The floor of a small toy car, 100,000 a year, carries most inner parts and must survive a 900 mm drop of the 275 g car. In mm from the ground point on the centreline 29 mm ahead of the rear axle (x across, y forward, z up), it meets the shell's screw bosses at (±32.7, −51.3, 50) and, under 1.8 mm bumper lugs, at (±28, 46, 25.2); the gearbox's feet at (±30.6, −20 and −38, 16.5), with 6.2 mm axle tubes at z 16.5; a 3 mm front axle at y 28, z 17; 33 mm wheels outside x ±34; a board at z 24.5, screwed at (−20.5, 1) and (20.5, 19); and a 27 mm speaker at y 41.5, held down together with the front axle by a clamp screwed at (±26.7, 33, 18.65). A skid, staked by its 3.6 mm stud at (0, 48), carries the nose and keeps the front wheels 0.5 mm off the ground. Three 10.5 × 44.5 mm cells lie crosswise round y 9.8, over a door with an M2.5 screw at (32.2, −0.5).

So many seats at different heights call for one moulding, and ABS is tough enough to be dropped. The floor is 1.8 mm thick and lies 3 mm above the ground.

Walls 1.8 mm thick stand just inboard of the wheels and run on between them as girders, because the wheel openings cut the floor narrow there. They also take the axles: open-topped saddles 3.3 mm wide in front and 6.5 mm behind let both drop in from above.

Four hollow towers rise to the shell's bosses. The screw heads sit deep inside them, so 10 mm screws do even where the joint is 50 mm up. The gearbox's feet stand on 5.2 mm posts with 2.05 mm pilot holes, right beside the wheels that load them.

The cell bay with its contact slots, the door recess and the screw wells open downward, and everything else opens upward. The mould therefore needs no slides. Slots under the speaker let the sound out.

The cells lie in alternate directions, and one put in backwards still touches both contacts, so the other two can charge it and make it leak. The bay's roof therefore shows each cell's outline with its + and −, and 1.5 V AAA: + toward −x for the outer cells, toward +x for the middle one. These marks are sunk 0.3 mm, because a 10.5 mm cell leaves only 0.25 mm under the roof for raised ones; 1.3 mm of roof remains above them.

The part in CadQuery (millimetres):

```python
"""Chassis."""

import math
import cadquery as cq

WALL = 2  # shell
THIN = 1.6  # chassis, gear case and door
DRAFT, PIN_DRAFT, SHUT_DRAFT = 1, 0.6, 3  # walls, bosses and ribs, faces where steel shuts on steel
PILOT, CLEAR, BOSS_D, WELL_D = 2.05, 2.9, 5.2, 5.6  # the 2.6 mm tapping screws' holes, bosses and head wells
WHEEL_D = 33
WHEEL_X = 34
FRONT_Y, REAR_Y, AXLE_Z = 28, -29, WHEEL_D / 2
AXLE_D = 3
RUN = 0.15
FRONT_LIFT = 0.5  # the nose glides on a skid, so that the front wheels don't scrub in a turn; they land when a child leans on the car
SKID_Y = 48
SKID_STUD = (3.6, 1.6)
FLOOR_Z = 3
RIM_Z = 4.8
RIM_HALF = 42
ROOF_HALF = 36.7
SHOULDER_SLOPE = 1.4
TAIL_Y = -60.3
TAIL_BOW = 1.5
NOSE_Y = 54.7
NOSE_CORNER = (39.4, 51.5)
NOSE_ROOT = (40.2, 42)
GRILLE_Y = 57.1
GRILLE_HALF = 16
SILL_X = 44.4
NOSE_SCREWS, NOSE_BOSS_Z = [(x, 46) for x in (-28, 28)], 27
TAIL_SCREWS, TAIL_BOSS_Z = [(x, -51.3) for x in (-32.7, 32.7)], 50
LUG_T = 1.8
DIAGONALS = (45, 135, 225, 315)
POST_D = 2
MAIN_BOARD_Z = 24.5
MAIN_BOARD_SCREWS, MAIN_BOARD_RESTS = [(-20.5, 1), (20.5, 19)], [(20.5, 1), (-20.5, 19)]
FENDER_X, FENDER_GAP, LIP_T, LIP_H, FIT, SUMP = 33, 17.5, 1.2, 2.5, 0.15, 0.4
CELL_Z = 10
CELL_PITCH = 10.8
BAY_Y = 9.8
BAY_HALF, BAY_W, BAY_Z, BAY_R = 23.5, 32.8, 15.5, 5.2
MARK_DEPTH, MARK_W, MARK_CELL = 0.3, 0.4, (34, 4.6)  # the polarity marks in the bay's roof: their depth, their lines' width and a cell's outline
MARKS = [(-1, BAY_Y - 8.6), (1, BAY_Y), (-1, BAY_Y + 8.6)]  # the way that each plus pole points, and y; all lie on the flat of the roof
PLUS, MINUS = [(-1, 0, 1, 0), (0, -1, 0, 1)], [(-1, 0, 1, 0)]  # each line from end to end
LETTER_A = [(-0.9, -1.1, 0, 1.1), (0, 1.1, 0.9, -1.1), (-0.5, -0.4, 0.5, -0.4)]
RATING = [(-7.7, [(0, -1.1, 0, 1.1), (-0.5, 0.6, -0.1, 1)]), (-6.8, [(0, -1.1, 0, -1.1)]),
          (-5.3, [(0.6, 1.1, -0.6, 1.1), (-0.6, 1.1, -0.6, 0.1), (-0.6, 0.1, 0.6, 0.1), (0.6, 0.1, 0.6, -1.1), (0.6, -1.1, -0.6, -1.1)]),
          (-2.2, [(-0.9, 1.1, 0, -1.1), (0, -1.1, 0.9, 1.1)]), *[(x, LETTER_A) for x in (1.2, 4, 6.8)]]  # 1.5 V AAA, each sign with its x
CONTACT_X = 25.1
CONTACT_T = 0.4
CONTACT_W = 8.8
CONTACT_UP = 3.5
TAG_W = 3
SCOOP_X, SCOOP_W, SCOOP_REACH, SCOOP_Z = -14, 14, 6, 12.5  # room for a fingertip beside the first cell's plus end
DOOR_X, DOOR_W, DOOR_SLIDE, DOOR_SCREW, EAR_W = (-29.9, 29.6), 34.4, 1.4, (32.2, -0.5), 8.4
TAB_YS, CORNER_TAB_Y, TAB_W, TAB_T, TAB_REACH, HOOK_PLAY = (1, 18.6), 20.6, 8, 1.3, 1.3, 0.2  # the third hook holds the front corner at the screw's end
DOOR_TOP, HEAD_Z = FLOOR_Z + THIN, 5.4  # HEAD_Z: where the door screw's head bears
DOOR_SCREW_L = 8
DOOR_THREAD_L = 3
INSERT_HOLE = 4
INSERT_L = 4
INSERT_BOSS_D = 8
INSERT_Z = HEAD_Z + DOOR_SCREW_L - DOOR_THREAD_L
SPEAKER_Y = 41.5
SPEAKER_D = 27
SPEAKER_Z = 6.6
SOUND_SLOTS, SOUND_Y, SOUND_PITCH = (12, 19, 22), 32.4, 3.6
CLAMP_Z = AXLE_Z + FRONT_LIFT + AXLE_D / 2 + RUN
CLAMP_SCREWS = [(x, 33) for x in (-26.7, 26.7)]
CASE_Z = 19.5
TUBE_D = 6.2
MOUNT_U = 9
MOUNT_X = 30.6


def lean(height, angle=DRAFT):
    """How far a wall of that height moves over at that angle."""
    return abs(height) * math.tan(math.radians(angle))


def polar(radius, angle, start=(0, 0)):
    return start[0] + radius * math.cos(math.radians(angle)), start[1] + radius * math.sin(math.radians(angle))


MOUNTS = [(side * MOUNT_X, REAR_Y + way * MOUNT_U) for side in (1, -1) for way in (1, -1)]
FRONT_Z = AXLE_Z + FRONT_LIFT
CELL_YS = [BAY_Y + k * CELL_PITCH for k in (-1, 0, 1)]


def pull(plan, z0, z1, grow=0, draft=DRAFT):
    """Extrudes the outline plan(grow) from z0 to z1, with its walls leaning in by the draft."""
    start = plan(grow).moved(cq.Location((0, 0, z0)))
    end = plan(grow - lean(z1 - z0, draft)).moved(cq.Location((0, 0, z1)))
    return cq.Workplane(obj=cq.Solid.makeLoft([start, end], True))


def post(points, d, z0, z1, draft=PIN_DRAFT):
    """A round boss at each point: d across at z0, widening by the draft toward z1."""
    height, base, way = abs(z1 - z0), (0, 0, z0), (0, 0, 1 if z1 > z0 else -1)
    if draft:
        pin = cq.Solid.makeCone(d / 2, d / 2 + lean(height, draft), height, base, way)
    else:
        pin = cq.Solid.makeCylinder(d / 2, height, base, way)
    return cq.Workplane().pushPoints(points).eachpoint(lambda loc: pin.moved(loc))


def bore(points, d, z0, z1, draft=0):
    """The tool for a hole at each point: d across at its mouth z0, narrowing by the draft toward z1."""
    return post(points, d, z0, z1, -draft)


def lead_in(points, d, z, way, depth=0.3):
    """The chamfer at the mouth of a hole of diameter d that runs from z along way."""
    return bore(points, d + 2 * depth, z, z + way * (depth + 0.1), 45)


def oblong(w, h, r=0, at=(0, 0), turn=0):
    """The plan of a rectangle, with round corners if r is given."""

    def plan(grow):
        if r:
            outline = cq.Workplane().rect(w - 2 * r, h - 2 * r).offset2D(r + grow)
        else:
            outline = cq.Workplane().rect(w + 2 * grow, h + 2 * grow)
        return outline.val().moved(cq.Location((at[0], at[1], 0), (0, 0, 1), turn))

    return plan


def span(x0, x1, y0, y1, r=0):
    return oblong(abs(x1 - x0), abs(y1 - y0), r, ((x0 + x1) / 2, (y0 + y1) / 2))


def stroke(x0, y0, x1, y1):
    """The plan of one straight line of a mark."""
    turn = math.degrees(math.atan2(y1 - y0, x1 - x0))
    return oblong(math.dist((x0, y0), (x1, y1)) + MARK_W, MARK_W, 0, ((x0 + x1) / 2, (y0 + y1) / 2), turn)


def screw_path(d):
    """The plan that a circle of diameter d sweeps round the door's screw while the door slides."""

    def plan(grow):
        middle = cq.Workplane().center(DOOR_SCREW[0] + DOOR_SLIDE / 2, DOOR_SCREW[1])
        return middle.slot2D(DOOR_SLIDE + d + 2 * grow, d + 2 * grow).val()

    return plan


# The door with the way that it moves, and the lobe that covers the finger scoop
door_rear, door_front = BAY_Y - DOOR_W / 2, BAY_Y + DOOR_W / 2
door_room = [
    span(DOOR_X[0], DOOR_X[1] + DOOR_SLIDE, door_rear, door_front, 1),
    span(SCOOP_X - SCOOP_W / 2 - 1, SCOOP_X + SCOOP_W / 2 + 1 + DOOR_SLIDE, door_rear - SCOOP_REACH, BAY_Y, 5),
]
ear_room, insert_boss, screw_slot = (screw_path(d) for d in (EAR_W, INSERT_BOSS_D, CLEAR))
ear_neck = span(DOOR_X[1] - 2, DOOR_SCREW[0], DOOR_SCREW[1] - EAR_W / 2 + 0.5, DOOR_SCREW[1] + EAR_W / 2 - 0.5)
scoop_plan = span(SCOOP_X - SCOOP_W / 2, SCOOP_X + SCOOP_W / 2, BAY_Y - BAY_W / 2 - SCOOP_REACH, CELL_YS[0] + 2, 4)
sump_plan = oblong(2 * (CASE_Z + THIN + 1), 11, 1, (0, REAR_Y))  # keeps the floor clear of the gear case
TOWERS = [(NOSE_SCREWS, NOSE_BOSS_Z - LUG_T), (TAIL_SCREWS, TAIL_BOSS_Z)]
CONTACT_SEATS = [(-1, CELL_YS[0], 1), (1, CELL_YS[2], 1), (-1, BAY_Y + CELL_PITCH / 2, 2), (1, BAY_Y - CELL_PITCH / 2, 2)]


def bay_form(half, grow):
    bottom = DOOR_TOP if grow else DOOR_TOP - 0.5
    bay = pull(oblong(2 * half, BAY_W + 2 * grow, at=(0, BAY_Y)), bottom, BAY_Z + grow, 0.1, PIN_DRAFT)
    return bay.faces(">Z").edges("|X").fillet(BAY_R + grow)


shoulder_y = TAIL_Y + TAIL_BOW + SHOULDER_SLOPE * (RIM_HALF - ROOF_HALF)
floor_t = RIM_Z - FLOOR_Z
nose = (
    cq.Workplane("XY", origin=(0, 0, FLOOR_Z))
    .moveTo(-NOSE_CORNER[0], NOSE_CORNER[1])
    .threePointArc((0, NOSE_Y), NOSE_CORNER)
    .lineTo(*NOSE_ROOT)
    .lineTo(-NOSE_ROOT[0], NOSE_ROOT[1])
    .close()
    .extrude(floor_t)
    .edges("|Z").edges(">Y").fillet(1)
)
grille = (
    cq.Workplane("XY", origin=(0, 0, FLOOR_Z))
    .moveTo(-GRILLE_HALF, GRILLE_Y - 0.4)
    .threePointArc((0, GRILLE_Y), (GRILLE_HALF, GRILLE_Y - 0.4))
    .lineTo(GRILLE_HALF + 2, GRILLE_Y - 8)
    .lineTo(-GRILLE_HALF - 2, GRILLE_Y - 8)
    .close()
    .extrude(floor_t)
)
fender_gaps = (
    cq.Workplane("XY", origin=(0, 0, FLOOR_Z))
    .pushPoints([(side * (FENDER_X + 10), y) for side in (1, -1) for y in (FRONT_Y, REAR_Y)])
    .rect(20, 2 * FENDER_GAP)
    .extrude(floor_t)
)
chassis = (
    cq.Workplane("XY", origin=(0, 0, FLOOR_Z))
    .moveTo(-ROOF_HALF, TAIL_Y + TAIL_BOW)
    .threePointArc((0, TAIL_Y), (ROOF_HALF, TAIL_Y + TAIL_BOW))
    .lineTo(RIM_HALF, shoulder_y)
    .lineTo(RIM_HALF, REAR_Y)
    .lineTo(SILL_X, REAR_Y)
    .lineTo(SILL_X, FRONT_Y)
    .lineTo(FENDER_X, NOSE_ROOT[1] + 2)
    .lineTo(-FENDER_X, NOSE_ROOT[1] + 2)
    .lineTo(-SILL_X, FRONT_Y)
    .lineTo(-SILL_X, REAR_Y)
    .lineTo(-RIM_HALF, REAR_Y)
    .lineTo(-RIM_HALF, shoulder_y)
    .close()
    .extrude(floor_t)
    .union(nose)
    .union(grille)
    .cut(fender_gaps)
)

# Lips that locate the shell
for side in (1, -1):
    for lip in (
        oblong(LIP_T, 16, at=(side * (SILL_X - WALL - FIT - 0.1 - LIP_T / 2), (FRONT_Y + REAR_Y) / 2)),
        oblong(14, LIP_T, at=(side * 16, TAIL_Y + WALL + FIT + 0.35 + LIP_T / 2), turn=2 * side),
        oblong(5, LIP_T, at=(side * 20, NOSE_Y - WALL - FIT - 0.9 - LIP_T / 2), turn=-4.7 * side),
    ):
        chassis = chassis.union(pull(lip, RIM_Z, RIM_Z + LIP_H, 0, SHUT_DRAFT))

# Wheel-house walls, which run on as girders between the wheels, with saddles for the front axle and seats for the gearbox's feet and axle tubes
for side in (1, -1):
    for y0, y1, top in ((FRONT_Y - FENDER_GAP, FRONT_Y + FENDER_GAP, CLAMP_Z), (TAIL_SCREWS[0][1], REAR_Y + FENDER_GAP, AXLE_Z), (REAR_Y, FRONT_Y, INSERT_Z + INSERT_L)):
        chassis = chassis.union(pull(span(side * FENDER_X, side * (FENDER_X - THIN - 0.2), y0, y1), RIM_Z, top, 0, PIN_DRAFT))
for x, y in MOUNTS:
    chassis = chassis.union(pull(oblong(7, LIP_T, at=(x - math.copysign(3.5, x), y)), RIM_Z, AXLE_Z - 4, 0, PIN_DRAFT))
chassis = chassis.union(post(MOUNTS, BOSS_D, AXLE_Z, RIM_Z)).cut(bore(MOUNTS, PILOT, AXLE_Z, RIM_Z, PIN_DRAFT))
for y, z, d in ((FRONT_Y, FRONT_Z, AXLE_D + 2 * RUN), (REAR_Y, AXLE_Z, TUBE_D + 2 * RUN)):
    chassis = chassis.cut(cq.Workplane("YZ").center(y, z + 5).slot2D(10 + d, d, 90).extrude(WHEEL_X, both=True))

# Screw towers, the bay with its door frame, posts for the main board, bosses for the clamp, the speaker's ring
for points, top in TOWERS:
    chassis = chassis.union(post(points, WELL_D + 2 * THIN - 0.6, top, RIM_Z))
for plan in door_room:
    chassis = chassis.union(pull(plan, DOOR_TOP, DOOR_TOP + THIN, THIN))
chassis = (
    chassis.union(pull(ear_room, DOOR_TOP, HEAD_Z + 2 * THIN, THIN))
    .union(bay_form(CONTACT_X + THIN, THIN))
    .union(pull(scoop_plan, DOOR_TOP, SCOOP_Z + THIN, THIN))
    .union(pull(insert_boss, HEAD_Z + 2 * THIN, INSERT_Z + INSERT_L))
    .union(post(MAIN_BOARD_SCREWS, BOSS_D, MAIN_BOARD_Z, BAY_Z + 1))
    .cut(bore(MAIN_BOARD_SCREWS, PILOT, MAIN_BOARD_Z, BAY_Z + THIN - 0.3, PIN_DRAFT))
    .union(post(MAIN_BOARD_RESTS, POST_D + 0.4, MAIN_BOARD_Z, BAY_Z + 1))
    .union(post(CLAMP_SCREWS, BOSS_D, CLAMP_Z, RIM_Z))
    .cut(bore(CLAMP_SCREWS, PILOT, CLAMP_Z, RIM_Z, PIN_DRAFT))
)
speaker_ring = (
    cq.Workplane("XY", origin=(0, SPEAKER_Y, RIM_Z))
    .circle(SPEAKER_D / 2 + 0.25)
    .circle(SPEAKER_D / 2 - 1.4)
    .extrude(SPEAKER_Z - RIM_Z)
)
chassis = chassis.union(speaker_ring)
for angle in DIAGONALS:
    chassis = chassis.union(pull(oblong(1.5, 6, 0, polar(SPEAKER_D / 2 + 0.95, angle, (0, SPEAKER_Y)), angle), RIM_Z, SPEAKER_Z + 2.4))
for k, length in enumerate(SOUND_SLOTS):
    chassis = chassis.cut(cq.Workplane("XY", origin=(0, SOUND_Y + k * SOUND_PITCH, FLOOR_Z)).slot2D(length, SOUND_PITCH / 2).extrude(floor_t))
chassis = chassis.cut(bore([(0, SKID_Y)], SKID_STUD[0] + RUN, FLOOR_Z, RIM_Z))
chassis = chassis.cut(pull(sump_plan, RIM_Z, RIM_Z - SUMP, 0, 45))

# What is open from below: screw wells, the door's recess, the bay and the contacts' slots
for points, top in TOWERS:
    chassis = chassis.cut(post(points, WELL_D, top - THIN, FLOOR_Z)).cut(bore(points, CLEAR, top, top - THIN))
for plan, top in (*[(plan, DOOR_TOP) for plan in door_room], (ear_neck, DOOR_TOP), (ear_room, HEAD_Z + THIN)):
    chassis = chassis.cut(pull(plan, FLOOR_Z, top, FIT + 0.05))
chassis = chassis.cut(bay_form(BAY_HALF, 0)).cut(pull(scoop_plan, DOOR_TOP - 0.5, SCOOP_Z))
for y in (BAY_Y - CELL_PITCH / 2, BAY_Y + CELL_PITCH / 2):
    chassis = chassis.union(pull(oblong(2 * BAY_HALF - 10, 1.1, at=(0, y)), BAY_Z + 0.5, BAY_Z - 2.5))

# polarity marks, which are read from below
for way, y in MARKS:
    mark = (
        cq.Workplane("XY", origin=(0, y, BAY_Z - 0.1))
        .rect(*MARK_CELL)
        .rect(MARK_CELL[0] - 2 * MARK_W, MARK_CELL[1] - 2 * MARK_W)
        .extrude(MARK_DEPTH + 0.1)
    )
    lines = [stroke(x + a, y - b, x + c, y - d) for x, sign in (*RATING, (13 * way, PLUS), (-13 * way, MINUS)) for a, b, c, d in sign]
    tip = oblong(1.4, 2, at=(way * (MARK_CELL[0] / 2 + 0.4), y))  # the plus pole's tip
    for plan in (tip, *lines):
        mark = mark.union(pull(plan, BAY_Z - 0.1, BAY_Z + MARK_DEPTH, 0, 0))
    chassis = chassis.cut(mark)

for end, y, cells in CONTACT_SEATS:
    half = (CONTACT_W + (cells - 1) * CELL_PITCH) / 2
    for x0, x1, w in ((CONTACT_X - CONTACT_T + 0.02, CONTACT_X - 0.02, half + 0.1), (BAY_HALF - 1, CONTACT_X, half - 0.9)):
        chassis = chassis.cut(pull(span(end * x0, end * x1, y - w, y + w), CELL_Z + CONTACT_UP, DOOR_TOP - 0.5, 0, -PIN_DRAFT))
    if cells == 1:
        tag = span(end * (CONTACT_X - 1), end * CONTACT_X, y - TAG_W / 2 - 0.2, y + TAG_W / 2 + 0.2)
        chassis = chassis.cut(pull(tag, CELL_Z + CONTACT_UP, BAY_Z + THIN + 0.5, 0, -PIN_DRAFT))
for y in TAB_YS:
    y0, y1 = y - TAB_W / 2 - 0.2, y + TAB_W / 2 + 0.2
    chassis = chassis.cut(pull(span(DOOR_X[0] - TAB_REACH, DOOR_X[0] + TAB_T + DOOR_SLIDE, y0, y1), RIM_Z, DOOR_TOP + THIN + 0.5, 0.05, 0))
    chassis = chassis.cut(pull(span(DOOR_X[0] - FIT, DOOR_X[0] + TAB_T + DOOR_SLIDE, y0, y1), FLOOR_Z + 1, RIM_Z, 0.05, 0))
x, y, z = DOOR_X[1] - TAB_T, CORNER_TAB_Y, DOOR_TOP + THIN + HOOK_PLAY
chassis = chassis.cut(pull(span(x - FIT, x + TAB_T + DOOR_SLIDE + FIT, y - TAB_W / 2 - 0.2, y + TAB_W / 2 + 0.2), DOOR_TOP, z, 0, 0))
chassis = chassis.cut(pull(screw_slot, HEAD_Z + THIN, INSERT_Z))  # the loosened screw hangs in it while the door slides
chassis = chassis.cut(bore([DOOR_SCREW], INSERT_HOLE, INSERT_Z + INSERT_L, INSERT_Z))
chassis = chassis.cut(lead_in([DOOR_SCREW], INSERT_HOLE, INSERT_Z + INSERT_L, -1))

result = chassis
```
